Along each flank of a cargo trike, this part carries the removable parcel cabinet; positions are given outward from the trike's middle and rearward from the door's face, in mm. It lies on three steel outriggers with M6 bolts at 315 out and 222, 405 and 610 back, and carries two cabinet feet on M6 screws at 329 out and 280 and 503 back, which need 1 mm of adjustment, a roller at 355 out and 422 back, and a latch arm that is pressed down on it at 362 to 367 out; in front it passes the nose, whose flank runs from 342 out at 28 back to 348 at 141, and takes its M4 fixings at (351.5, 55.6) and (355.2, 127.5), an M4 end cap screw at (357, 36) and a 3 mm locating pin at (345, 610). Bumps put 750 N on a foot, rain must drain off, and 100 are needed a year.

Everything it carries stands on one level, so a flat plate does the job. The rear foot sits between bolts 205 mm apart: 750 N × 98 × 107 / 205 = 38 N m. The plate is 73 mm wide there, less a 9 mm hole, and at 4.76 mm thick it sees 159 MPa. That suits 6061-T6, which also stands rain uncoated.

The plate runs from 299 to 372 mm out, which leaves 16 mm inside the bolts and 5 mm outside the latch arm. Beside the nose it narrows to a limb of 23 to 29 mm that follows the flank 0.5 mm away.

The feet get 9 mm holes, so their M6 screws can shift 1.5 mm each way. Two 4 mm drain holes lie in the front limb.

A laser cuts the outline and the larger holes; the small ones are drilled, and the end cap's is drilled 3.3 mm and tapped M4, as its screw has no nut; the model still has a plain 4 mm hole there. The laser leaves sharp edges, and a hand that presses the latch arm down meets the outer one, 5 mm away: the long edges are chamfered 0.3 mm on both faces, and so is the rear end that joins them. With no bends, the same plate turned over serves the other flank.

The part in OpenSCAD (millimetres):

```openscad
// Sill. The left one as it lies; the right one is the same plate turned over.

$fn = 96;
eps = 0.01;

SIDES = [-1, 1];

GA16 = 1.52;
PLATE_316 = 4.76;
EDGE_BREAK = 0.3;
CLEAR_4 = 4.5;
CLEAR_6 = 6.6;
OUTRIGGER_YS = [222, 405, 610];
CAB_HALF = 345;
TRIM_WALL = 1.5;
PANEL = GA16;
BAR = 25.4;
SK_HALF = CAB_HALF - TRIM_WALL - PANEL;
POST_X = SK_HALF - BAR / 2;
FOOT_YS = [280, 503];
FOOT_FLOAT = 9;
SILL_IN = 299;
SILL_OUT = 372;
SILL_FRONT = 28;
SILL_REAR = 632;
SILL_BOLT_X = 315;
DRAIN_X = 367;
DRAIN_YS = [70, 128];
SILL_CORNER = 3;
SILL_BAR_W = 15.875;
SILL_BAR_Y = 92;
SILL_BAR_FEET = 72;
CAP_LEG = 16;
CAP_X = 357;
LUG_PIN = [3, 10];
LUG_PIN_X = 345;
NOSE_BACK = 141;
NOSE_HALF = 348;
NOSE_DRAFT = 3;

// Half the nose's width.
function nose_flank(y) = NOSE_HALF - (NOSE_BACK - y) * tan(NOSE_DRAFT);

notch = NOSE_BACK + 3;

// A round hole through the plate.
module drill(point, d) {
    translate([point[0], point[1], -eps])
        cylinder(d = d, h = PLATE_316 + 2 * eps);
}

// The nose is screwed to a bar that stands on the sill. x points outward from the middle of the bar's face against the nose, y along the bar.
module sill_bar_place() {
    translate([nose_flank(SILL_BAR_Y), SILL_BAR_Y, 0])
        rotate(-NOSE_DRAFT)
            children();
}

// The full-width strip with round corners, running on past the front.
module strip(inset, h) {
    translate([0, 0, (PLATE_316 - h) / 2])
        linear_extrude(height = h)
            offset(r = SILL_CORNER - inset)
                translate([SILL_IN + SILL_CORNER, SILL_FRONT - SILL_CORNER])
                    square([SILL_OUT - SILL_IN - 2 * SILL_CORNER, SILL_REAR - SILL_FRONT]);
}

// What is cut away in front of the sill and beside the nose.
module nose_clearance() {
    front = SILL_FRONT - 3 * SILL_CORNER;
    translate([0, 0, -1])
        linear_extrude(height = PLATE_316 + 2)
            polygon([
                [SILL_IN - 1, front],
                [SILL_OUT + 1, front],
                [SILL_OUT + 1, SILL_FRONT],
                [nose_flank(SILL_FRONT) + 0.5, SILL_FRONT],
                [nose_flank(notch) + 0.5, notch],
                [SILL_IN - 1, notch]
            ]);
}

module sill() {
    difference() {
        // the long edges, on both faces, and on round the rear corners and end: a hand meets the outer one at the latch arm
        hull() {
            strip(0, PLATE_316 - 2 * EDGE_BREAK);
            strip(EDGE_BREAK, PLATE_316);
        }
        nose_clearance();

        for (y = OUTRIGGER_YS)
            drill([SILL_BOLT_X, y], CLEAR_6);
        for (y = FOOT_YS)
            drill([POST_X, y], FOOT_FLOAT);
        sill_bar_place()
            for (s = SIDES)
                drill([SILL_BAR_W / 2, s * SILL_BAR_FEET / 2], CLEAR_4);
        for (y = DRAIN_YS)
            drill([DRAIN_X, y], 4);
        drill([CAP_X, SILL_FRONT + CAP_LEG / 2], 4);
        drill([LUG_PIN_X, OUTRIGGER_YS[2]], LUG_PIN[0]);
    }
}

sill();
```
